A shaft takes 30 N·m at 2,640 r/min from one belt pulley to another, across the right half of a mower. With x measured from the machine's middle, the inner pulley has a 25 mm keyed bore from x 104 to 165, and its belts pull 724 N at x 155. A flange bearing of 30 mm bore sits from x 252 to 292, its balls at 266. A 6206 bearing, 30 mm bore, must be located from x 515 to 531. The outer pulley, 30 mm keyed bore, ends at x 599 and is held off that bearing by a sleeve.

The shaft can only be fitted from the outer end, through a 54 mm bore. Both pulleys are drawn on by M8 end bolts. Grass and damp surround it; 200 a year.

Because it enters from outside, the diameters must fall toward the inner end: 35 mm in the middle, 30 mm through the flange bearing and 25 mm in the inner pulley. The step at x 165 is the inner pulley's stop, and the one at x 515 locates the 6206. Beyond it the shaft is 30 mm again.

The hardest-worked place is the flange bearing. The belts' 724 N acts 111 mm beyond it, which gives 80 N·m and, on 30 mm, a bending stress of 30 MPa. C45 bright bar takes that with a wide margin.

The key seats are 8 mm wide and 4 mm deep, 40 mm long inside and 22 mm outside. The shorter key carries 2 kN on 14 × 3 mm, or 48 MPa. Each end stops 1 mm short of its pulley's face, so the end bolt clamps the pulley and not the shaft. It is turned, milled and zinc plated with the seats masked.

The part in build123d (millimetres):

```python
"""Cross shaft. It lies along Z, and z here is the brief's x, from the machine's middle."""

from math import radians, sin, tan
from build123d import *

KEY_W = 8
KEY_SEAT = 4
CHEEK_X = 302
CRANK_D = 25
CRANK_X = (102, 167)
FIRST_X = 155
SECOND_X = 589
RIM_W, RECESS = 44, 12
SHAFT_D = 30
SHAFT_BODY_D = 35
TUBE_BEARING = (30, 62, 16)  # 6206
BACK_X = 531
PULLEY_X = SECOND_X - RIM_W / 2
SHAFT_END = PULLEY_X + RIM_W - RECESS - 1
SHAFT_STEPS = (CRANK_X[0] + 3, FIRST_X + RIM_W / 2 - RECESS, CHEEK_X, BACK_X - TUBE_BEARING[2], SHAFT_END)


def outline(points, plane=Plane.XY):
    """A face through corners (u, v) or (u, v, radius)."""
    corners, turns, edges = [Vector(*p[:2]) for p in points], [], []
    for k, (here, p) in enumerate(zip(corners, points)):
        back, on = ((corners[j % len(points)] - here).normalized() for j in (k - 1, k + 1))
        r, half = p[2] if len(p) > 2 else 0, radians(back.get_angle(on)) / 2
        turns.append([here + way * (r / tan(half)) for way in (back, on)] + [here + (back + on).normalized() * (r / sin(half) - r)] if r else [here] * 3)
    for (a, b, middle), following in zip(turns, turns[1:] + turns[:1]):
        if (a - b).length > 1e-6:
            edges.append(Edge.make_three_point_arc(a, middle, b))
        if (b - following[0]).length > 1e-6:
            edges.append(Edge.make_line(b, following[0]))
    face = Face(Wire(edges))
    return plane * (face if face.normal_at().Z > 0 else -face)


def turned(section):
    """A half section (radius, z), ready to revolve about Z."""
    return outline(section, Plane.XZ)


def key_seat(d, middle, length):
    with BuildSketch(Plane.YZ.offset(d / 2 - KEY_SEAT)) as seat:
        with Locations((0, middle)):
            SlotOverall(length, KEY_W, rotation=90)
    return seat.sketch


END_TAP, END_DRILL, LONG_KEY, SHORT_KEY = 22, 28, 40, 22  # M8 in the shaft ends
INNER_KEY_X = 135
OUTER_KEY_X = PULLEY_X + 16


def end_hole(z, way, d=8, tapped=END_TAP, drilled=END_DRILL):
    """A tapped blind hole's corners, from the drill's point to its mouth at z; way points into the metal."""
    core = {8: 3.4, 10: 4.25}[d]
    return [(0, z + way * (drilled + 0.6 * core)), (core, z + way * drilled), (core, z + way * tapped), (d / 2, z + way * tapped), (d / 2, z)]


def cross_shaft_section():
    a, b, c, d, e = SHAFT_STEPS
    r1, r2, r3 = CRANK_D / 2 - 0.01, SHAFT_D / 2, SHAFT_BODY_D / 2
    return [*end_hole(a, 1), (r1 - 1, a), (r1, a + 1), (r1, b), (r2 - 1, b), (r2, b + 1), (r2, c), (r3, c), (r3, d), (r2, d), (r2, e - 1), (r2 - 1, e), *end_hole(e, -1)[::-1]]


with BuildPart() as shaft:
    revolve(turned(cross_shaft_section()), Axis.Z)
    extrude(key_seat(CRANK_D, INNER_KEY_X, LONG_KEY), amount=10, mode=Mode.SUBTRACT)
    extrude(key_seat(SHAFT_D, OUTER_KEY_X, SHORT_KEY), amount=10, mode=Mode.SUBTRACT)

result = shaft.part
```
